One long pin joins each aileron of a drone to its wing. It is pushed in from the wing tip and drawn out again with pliers for service. Distances run from the blind inner end of the hinge bore, in mm.

- Hinges: centred at 49, 269, 489 and 709, each 4 wide, in slots of the aileron up to 8 wide
- Bores: brass bushes of 2.04 at the first two hinges, plain nylon holes of 2.3 elsewhere
- Outer stop: the near side of a keeper screw at 828.2
- The nylon wing grows about 0.0001 per kelvin, over 40 K either way; the pin must never be squeezed endwise
- Load: 21 N of air load and 15 N from the pushrod, at worst on one hinge
- Motion: 20° each way
- Rain and condensation
- 120 a year

The bushes settle the diameter: 2 mm wire runs in their 2.04 mm bores with little play. Strength is no issue. Even if one hinge took all 36 N, double shear over 6.3 mm² is under 6 MPa. Bending counts for more, since the wire crosses a slot of up to 8 mm. Held 1.5 mm beyond each side of it, with 36 N in the middle of 11 mm, it bears 99 N mm, or 126 MPa. Even soft 304 yields only at about 205 MPa.

Corrosion matters more, because a rusted pin could not be drawn. Straight drawn 304 stainless comes at size with a smooth surface and needs only cutting and chamfering.

The wire is 823 mm long, about 5 mm short of the space between blind end and keeper. Over 40 K the nylon changes by 3.3 mm and the steel by 0.6, so 2.7 mm of the room is used.

Both ends have a 0.5 mm chamfer, which leads the wire through the hinges and makes it the same either way round.

The part in build123d (millimetres):

```python
"""Aileron hinge wire.

It stands on its inner end at z = 0, which lies 5 mm from the blind end of the bore. AILERON_X is that blind end's place along the wing.
"""

from build123d import *

GAP = 0.5  # chamfer on both ends
GROWTH = 5  # end room of a tube or wire that a skin slides on, for 40 K either way
AILERON_X = 1097
HINGE_WIRE = 2
AILERON_WIRE = (AILERON_X + GROWTH, 1925)
ON_BASE = (Align.CENTER, Align.CENTER, Align.MIN)


def run(ends):
    return ends[1] - ends[0]


length = run(AILERON_WIRE)

with BuildPart() as wire:
    Cylinder(HINGE_WIRE / 2, length, align=ON_BASE)
    chamfer(wire.edges().filter_by(GeomType.CIRCLE), GAP)

result = wire.part
```
